This base carries a lacquered wooden horse (7.3 N in all) on a desk indoors and houses its drive; 500 a year. The desk is z 0, the base's middle x 0, y 0. A post 10 thick enters at x 3, y 4.2: 32 wide from z 31, 46 wide from z 37.5 to the base's top at z 44. An endless belt, 6 wide and 3.8 thick, runs at y −5.9 with strands 15 either side of x 3, and is threaded in from above. Its 32.6 wheel turns at z 23.5. The motor bracket pulls up to z 31 with none to four 0.3 shims between, as the belt's length asks, and two screws at x 3 ± 11, y 16; the wheel's height is that with two shims. Also inside: a 62 x 21 board whose USB-C socket faces −y at x 15.5, z 24.3; a 52 x 34 x 5 cell; a 10 mm touch button on the +y face at x 55, z 24. A 176 x 79.6 x 3 cover and four 10 mm feet go below.

It stands in full view under a wooden horse, so I make it of mahogany, routed from the solid, 212 x 89 mm. The room inside is 77 wide and reaches z 38. That leaves 6 mm at the sides and roof, and the 6 mm round on the top edge is centred on the room's corner, so the wall stays 6 there too.

The post stands on two ledges at z 37.5, which set its height while the glue dries. In front of it a 4.3 slit passes the 3.8 thick belt edgewise. With two shims the wheel reaches 23.5 + 16.3 = 39.8. When no shims are needed it sits 0.6 higher, and the belt lifts it by the 0.1 of play on its hub, so it reaches 40.5 and would rub in a pocket of that height. The local pocket therefore goes to z 41, which clears the wheel by 0.5 and leaves 3 of roof.

At the USB-C socket the wall is thinned to 1.6 from inside, so that a plug can reach home. Two ribs hold the board at the port's height. The cover lies in a 3 mm rebate, out of sight, and the feet sit in shallow seats outside it.

The model, in CadQuery:

```python
"""Base."""

import math
import cadquery as cq

BASE_L, BASE_W, BASE_TOP = 212, 89, 44
BASE_CORNER, BASE_EDGE, BASE_CHAMFER = 10, 6, 1
FOOT_D, FOOT_T, FOOT_H, FOOT_AT = 10, 3, 1, (96, 32)  # the feet are sunk so that FOOT_H stands out
ROOM_L, ROOM_W, ROOM_CORNER, ROOF = 150, 77, 5.5, 38
COVER_L, COVER_W, COVER_T, COVER_CORNER, COVER_SCREW = 176, 79.6, 3, 6, (81.5, 30)
BOSS_L, BOSS_Z, WHEEL_ROOF = 58, 31, 41  # round the post's foot, and over the motor's wheel, which reaches 40.5 without shims
PORT_X, PORT_Z, PORT_L, PORT_H = 15.5, 24.3, 9.5, 3.8  # passes a USB-C socket's shell of 8.94 x 3.26
PORT_WALL, PORT_ROOM_L, PORT_ROOM_R, PORT_ROOM_Z = 1.6, 26, 8, (21.7, 28.2)
BUTTON_X = 55
BUTTON_Z = 24
BUTTON_D = 10
BUTTON_T = 1.5
BUTTON_STEM = 4
CORNER = 3.2  # inside corners of the pocket over the wheel
POST_X = 3
POST_T = 10
POST_FOOT_W, BELT_SLIT = 46, 4.3  # a slit before the post passes the endless belt, and the post's foot reaches past it, flush with the base's top
POST_SHOULDER = 37.5
PITCH, TEETH, BELT_W, BELT_BACK, BELT_LAND = 5, 20, 6, 1.15, 0.57  # HTD 5M
TOOTH_H = 2.05
WHEEL_W = 8.4
BUSH_FLANGE_T = 0.75
END_PLAY = 0.15
PITCH_R = TEETH * PITCH / (2 * math.pi)
CRANK_IN = (POST_T + WHEEL_W) / 2 + BUSH_FLANGE_T + END_PLAY
WHEEL_Y = -CRANK_IN + WHEEL_W / 2
POST_Y = CRANK_IN - END_PLAY - BUSH_FLANGE_T - POST_T / 2
POST_FRONT, POST_BACK = POST_Y - POST_T / 2, POST_Y + POST_T / 2
BELT_IN, BELT_OUT = PITCH_R - BELT_LAND - TOOTH_H, PITCH_R + BELT_BACK
COVER_SCREW_L = 16
MOUNT_SCREW_X = 11
MOUNT_SCREW_Y = (5.7, 16)
BOARD_W = 21
BOARD_T = 1.6
BOARD_TONGUE = (11, 4.9)
BOARD_HOLES = 53
BOARD_RIB = 9
BOARD_PILOT = 7
USB_H = 3.26
BOARD_Z, BOARD_Y = PORT_Z + USB_H / 2, -BASE_W / 2 + PORT_WALL + 0.05 + BOARD_TONGUE[1] + BOARD_W / 2
SMALL_HOLES = (1.6, 2.4, 4.6)
WOOD_HOLES = (1.8, 2.7, 5.2)
FAR = 60  # past every piece's side


def block(length, width, height, corner, at):
    """A block with rounded upright edges, standing on the point at."""
    return cq.Workplane(origin=at).rect(length, width).extrude(height).edges("|Z").fillet(corner)


def mortise():
    """The post's mortise and a notch for each strand. The endless belt goes in and out edgewise, through the slit between them."""
    inner, outer, front = BELT_IN - 0.8, BELT_OUT + 1, WHEEL_Y - BELT_W / 2 - 0.8
    half = [(inner, POST_FRONT - BELT_SLIT), (inner, front), (outer, front), (outer, POST_BACK + 0.1)]
    points = [(POST_X + u, v) for u, v in half + [(-u, v) for u, v in half[::-1]]]
    return cq.Workplane().polyline(points).close().extrude(BASE_TOP).edges("|Z").fillet(1.6)


def foot_seat():
    """The mortise's wider top, whose floor is the two ledges."""
    return block(POST_FOOT_W + 0.2, POST_T + 0.2, BASE_TOP, 1.6, (POST_X, POST_Y, POST_SHOULDER))


def board_holes():
    return [(PORT_X + k * BOARD_HOLES / 2, BOARD_Y) for k in (-1, 1)]


def mount_holes():
    return [(k * MOUNT_SCREW_X, y) for y in MOUNT_SCREW_Y for k in (-1, 1)]


base = (
    block(BASE_L, BASE_W, BASE_TOP - FOOT_H, BASE_CORNER, (0, 0, FOOT_H))
    .faces(">Z").edges().fillet(BASE_EDGE)
    .faces("<Z").edges().chamfer(BASE_CHAMFER)
)

# rebate for the cover
base = base.cut(block(COVER_L + 0.4, COVER_W + 0.4, FOOT_H + COVER_T, COVER_CORNER, (0, 0, 0)))

for level, ribs, boss in ((BOARD_Z + BOARD_T, False, False), (BOSS_Z, True, False), (ROOF, True, True)):
    # the room, less the board's ribs and the post's boss
    room = cq.Sketch().rect(ROOM_L, ROOM_W)
    if ribs:
        room = (
            room.push([(x, y + BOARD_RIB - ROOM_W / 2) for x, y in board_holes()])
            .rect(BOARD_RIB, ROOM_W, mode="s")
            .reset()
        )
    if boss:
        room = room.push([(POST_X, POST_FRONT + ROOM_W / 2)]).rect(BOSS_L, ROOM_W, mode="s").reset()
    room = room.vertices(">Y or <Y").fillet(ROOM_CORNER).reset()
    base = base.cut(cq.Workplane().placeSketch(room).extrude(level))

# over the motor's wheel
base = base.cut(
    block(2 * BELT_OUT + 8, WHEEL_W + 2, WHEEL_ROOF - ROOF, CORNER, (POST_X, POST_FRONT - (WHEEL_W + 2) / 2, ROOF))
)
base = base.cut(mortise()).cut(foot_seat())

# undercut for the board's tongue
base = base.cut(
    cq.Workplane(origin=(PORT_X, -BASE_W / 2 + PORT_WALL + PORT_ROOM_R, PORT_ROOM_Z[0]))
    .slot2D(PORT_ROOM_L, 2 * PORT_ROOM_R)
    .extrude(PORT_ROOM_Z[1] - PORT_ROOM_Z[0])
)
base = base.cut(
    cq.Workplane("XZ", origin=(PORT_X, -ROOM_W / 2, PORT_Z)).slot2D(PORT_L, PORT_H).extrude(FAR)
)

for d, y in ((BUTTON_STEM + 0.1, ROOM_W / 2 - 1), (BUTTON_D + 0.2, BASE_W / 2 - BUTTON_T)):
    base = base.cut(cq.Workplane("XZ", origin=(BUTTON_X, y, BUTTON_Z)).circle(d / 2).extrude(-FAR))

base = base.cut(
    cq.Workplane()
    .rarray(2 * FOOT_AT[0], 2 * FOOT_AT[1], 2, 2)
    .circle(FOOT_D / 2 + 0.3)
    .extrude(FOOT_T)
)
base = base.cut(
    cq.Workplane(origin=(0, 0, FOOT_H + COVER_T))
    .rarray(2 * COVER_SCREW[0], 2 * COVER_SCREW[1], 2, 2)
    .circle(WOOD_HOLES[0] / 2)
    .extrude(COVER_SCREW_L - COVER_T + 0.7)
)
for points, z in (
    (board_holes(), BOARD_Z + BOARD_T),
    ([(POST_X + x, y) for x, y in mount_holes()[2:]], BOSS_Z),
):
    base = base.cut(
        cq.Workplane(origin=(0, 0, z)).pushPoints(points).circle(SMALL_HOLES[0] / 2).extrude(BOARD_PILOT)
    )

result = base
```
